This part carries the small motor that sets a mower's cutting height, and the upper end of the idler's pin.

- Datum: the idler's axis; z from the gears' lower faces. The gears are 6 mm high.
- Idler: 40 teeth, module 1, on a 5 mm pin. The pin's lower end stands in the housing and its top is at z 14.
- Motor: axis at x -32, y 0, with a 24-tooth pinion. It is 25 mm across, with a 7 mm pilot 2.5 mm long and two M3 threads 8.5 mm either side of its axis along y. It stands above the gears.
- Housing bosses: tops at z 10, for 2.9 mm screws, at (26, -13) and (-52, 7).
- Loads: 0.24 N m peak from the motor; about 40 N sideways on the pin, shared by its two ends.
- Inside a sealed housing; 20,000 a year.

What matters here is the 32 mm between pinion and idler. I put the motor's pilot hole and the pin's socket in one moulding, so screw clearance has less effect on the mesh.

The plate is 2.5 mm thick and lies 4 mm above the gears. The M3 heads hang 3 mm below it, over the pinion, and still clear the teeth by 1 mm.

A boss round the pin reaches down to 0.3 mm above the idler, which keeps the gear in place, and up past the plate. The pin is held over nearly 8 mm, where the plate alone would give 2.5. The socket is blind, so the pin can't climb out, and its draft closes lightly on the pin's last 2 mm.

Glass-filled polyamide keeps the centre distance under the 20 N that reaches this end of the pin. The two housing screws, 80 mm apart, also take the motor's 0.24 N m, as 3 N each.

The model, in CadQuery:

```python
"""Gear cover. Here the idler's axis stands at x 0, y 120, and the gears' lower faces lie at z 118."""

import math
import cadquery as cq

SMALL_SCREW = (2.9, 2.3, 3.2, 6.2)


def tan(degrees):
    return math.tan(math.radians(degrees))


WALL = 3
SPINDLE_Y = 225
HOUSING_Z = 114
BASE_TOP = HOUSING_Z + WALL
SCREW_Y = SPINDLE_Y - 70
MODULE, PINION_TEETH, IDLER_TEETH, GEAR_TEETH, GEAR_Z, GEAR_FACE = 1, 24, 40, 30, BASE_TOP + 1, 6
IDLER_Y = SCREW_Y - MODULE * (IDLER_TEETH + GEAR_TEETH) / 2
PINION_X = -MODULE * (IDLER_TEETH + PINION_TEETH) / 2
GEAR_COVER_Z, GEAR_COVER_SCREWS = 128, [(26, 107), (-52, 127)]


def make_gear_cover():
    thickness = 2.5
    # corners (x, y, radius)
    corners = [(-46, 112, 8), (-20, 103, 10), (31, 102, 4), (31, 112, 4), (6, 130, 8), (-24, 135, 10), (-58, 133, 4), (-58, 121, 4)]
    cover = (
        cq.Workplane("XY", origin=(0, 0, GEAR_COVER_Z))
        .polyline([(x, y) for x, y, _ in corners])
        .close()
        .extrude(thickness)
    )
    for x, y, radius in corners:
        middle = (x, y, GEAR_COVER_Z + thickness / 2)
        cover = cover.edges(cq.selectors.NearestToPointSelector(middle)).fillet(radius)

    # idler boss, drafted both ways from the plate, with a blind bore from below
    idler = cq.Workplane("XZ", origin=(0, IDLER_Y, 0))
    low, root, high = GEAR_Z + GEAR_FACE + 0.3, GEAR_COVER_Z + 1, GEAR_COVER_Z + 7
    boss = (
        idler.polyline([
            (0, low),
            (5 - (root - low) * tan(1), low),
            (5, root),
            (5 - (high - root) * tan(1), high),
            (0, high),
        ])
        .close()
        .revolve(360, (0, 0), (0, 1))
    )
    bore_top = GEAR_COVER_Z + 4.3
    bore = (
        idler.polyline([
            (0, GEAR_Z),
            (5.25 / 2, GEAR_Z),
            (5.25 / 2 - (bore_top - GEAR_Z) * tan(0.6), bore_top),
            (0, bore_top),
        ])
        .close()
        .revolve(360, (0, 0), (0, 1))
    )
    cover = cover.union(boss).cut(bore)

    # screw holes, then the pinion's hole and the two beside it
    top = cq.Workplane("XY", origin=(0, 0, GEAR_COVER_Z + thickness))
    return (
        cover.copyWorkplane(top)
        .pushPoints(GEAR_COVER_SCREWS)
        .hole(SMALL_SCREW[2])
        .copyWorkplane(top)
        .pushPoints([(PINION_X, IDLER_Y)])
        .hole(7.2)
        .copyWorkplane(top)
        .pushPoints([(PINION_X, IDLER_Y + 8.5), (PINION_X, IDLER_Y - 8.5)])
        .hole(3.4)
    )


result = make_gear_cover()
```
